A sliding splash plate shuts a slot in a saw's chamber wall. Four of these parts hold it against the wall and let it move.
- The plate is acetal, 8 mm thick. It moves 33 mm up and down in front of the wall, on upright slots 11 mm wide.
- It may also stand up to 1.5 mm off centre to either side, and must neither jam nor come off.
- At each place the wall, a 1.5 mm sheet, has an M4 thread, with its nut behind.
- A wiper pack on the plate's front comes within 10.5 mm of the part's axis.
- The only loads are the drag of the wiper on the spindle's barrel, forward and back, and the plate's own rubbing.
- Water and silicon slurry run over everything, and nothing is greased.
- Four to a machine, 400 a year.

The plate must be held, but never pinched. A shouldered bush does this: an M4 screw clamps it hard to the wall, and its length sets the plate's freedom. It is 8.4 mm long under the head, so an 8 mm plate keeps 0.4 mm of play however tight the screw is.

The body is 8 mm across in an 11 mm slot, which gives the 1.5 mm to each side. With the plate fully to one side, the far edge of the slot is 5.5 + 1.5 = 7 mm from the bush's axis. A head of 14 mm or less would lose its hold there. I make it 16 mm across, which keeps 1 mm of overlap and stays 2.5 mm clear of the wiper pack. The head is 3 mm thick.

The bore is 4.5 mm for the screw. The bush is turned from stainless 304 bar, which doesn't rust in the spray and gives the acetal a smooth face to run on.

The part in build123d (millimetres):

```python
"""Guide bush."""

import math
from build123d import *

X, Y, Z = Vector(1, 0, 0), Vector(0, 1, 0), Vector(0, 0, 1)


def axes(origin, x, z):
    return Location(Plane(origin, x_dir=x, z_dir=z))


CLEAR = {3: 3.4, 4: 4.5, 5: 5.5, 6: 6.6, 8: 9, 10: 11, 12: 13.5}
SHUTTER_THICK = 8
SHUTTER_PLAY = 0.2
GUIDE_D = 8
GUIDE_LONG = SHUTTER_THICK + 2 * SHUTTER_PLAY
GUIDE_FLANGE = 3


def outline(corners):
    """A closed sketch through corners (u, v) or (u, v, radius); a negative radius is a chamfer of that size."""
    spots, turns, edges = [Vector(*corner[:2]) for corner in corners], [], []
    for k, (spot, corner) in enumerate(zip(spots, corners)):
        if len(corner) == 2:
            turns.append([spot])
            continue
        back, on = (spots[k - 1] - spot).normalized(), (spots[(k + 1) % len(spots)] - spot).normalized()
        radius, half = corner[2], math.radians(back.get_angle(on)) / 2
        run = radius / math.tan(half)
        crown = spot + (back + on).normalized() * (radius / math.sin(half) - radius)
        turns.append([spot + back * run, crown, spot + on * run] if radius > 0 else [spot - back * radius, spot - on * radius])
    for k, turn in enumerate(turns):
        if (turns[k - 1][-1] - turn[0]).length > 1e-6:
            edges.append(Edge.make_line(turns[k - 1][-1], turn[0]))
        if len(turn) > 1:
            edges.append(Edge.make_three_point_arc(*turn) if len(turn) == 3 else Edge.make_line(*turn))
    return Face(Wire(edges))


def turned(profile, axis=Z, mode=Mode.ADD):
    """A profile of (radius, place along the axis), revolved."""
    body = revolve(Plane.XZ * outline(profile), Axis.Z, mode=Mode.PRIVATE)
    add(body if axis is Z else axes((0, 0, 0), Y, X) * body, mode=mode)


d = GUIDE_D
length = GUIDE_LONG
flange_d = 16
flange = GUIDE_FLANGE
bore = CLEAR[4]

with BuildPart() as bush:
    turned([(bore / 2, 0), (d / 2, 0), (d / 2, length), (flange_d / 2, length), (flange_d / 2, length + flange), (bore / 2, length + flange)])

result = bush.part
```
